A small barrel camera looks straight up at a convex mirror, and its mount may set its axis at most 0.25 mm off the mirror's middle. Design what holds it in its plastic housing. Heights are from the housing's top.

The housing's top is 12 mm thick, with a 34 mm bore and a recess 42 mm wide and 3 mm deep. Below that it is open, 78 mm across, and a 4.5 mm hole runs through its side wall at -40 mm. A clear tube covers its outside down to -31 mm.

The camera is 21.95 mm in diameter, 80 mm long and weighs 65 g. Its lens stands at +16 mm, and the mirror is 124 mm above the lens. The camera must slide and turn while the picture is set, then be locked by a hex key from outside, with the tube in place. Indoors; one a year.

Tilt is the enemy here: a loose fit over a short length would swing the picture across the mirror. So the bore is long, 48 mm, and reamed to 22 mm. With 0.05 mm of play the camera can lean 0.05 / 48 about the bore's middle. The mirror is 24 + 16 + 124 = 164 mm above that, so the lean is about 0.17 mm there. The holder can also sit 0.05 mm off centre in its glue, which makes 0.22 mm of the 0.25 mm allowed.

It is turned from 6061, because metal takes a clean reamed bore and a thread. The body is 33.9 mm across, which leaves 0.05 mm all round for glue in the housing. A rim 41.6 mm wide and 3 mm thick sits in the recess and squares the holder.

One M4 thread for a set screw enters from the side, 40 mm below the top. That is 9 mm below the clear tube's foot, so a key can reach it through the housing's wall. The holder's own wall is 6 mm, enough for a short screw.

The part in CadQuery (millimetres):

```python
"""Camera holder. It centres the camera in the housing that carries tube and mirror. Origin: its top; the set screw lies along x."""

import cadquery as cq

LEAD = 0.5  # lead-in chamfer
GLASS_PLAY = 0.4
LENS_D = 22
EYE_HOLDER_D, EYE_HOLDER_L, EYE_RIM_D, EYE_RIM_T, EYE_HOLDER_PLAY = 34, 48, 42, 3, 0.1
EYE_SCREW_DROP = 40

body = (EYE_HOLDER_D - EYE_HOLDER_PLAY) / 2
holder = (
    cq.Workplane("XY")
    .circle(body)
    .extrude(-EYE_HOLDER_L)
    .faces("<Z")
    .edges()
    .chamfer(LEAD)
    .faces(">Z")
    .workplane()
    .circle((EYE_RIM_D - GLASS_PLAY) / 2)
    .extrude(-EYE_RIM_T)
    .faces("<Z")
    .workplane()
    .cskHole(LENS_D, LENS_D + 2 * LEAD, 90)
)
screw_hole = cq.Workplane("YZ", origin=(0, 0, -EYE_SCREW_DROP)).circle(4 / 2).extrude(EYE_HOLDER_D / 2)

result = holder.cut(screw_hole)
```
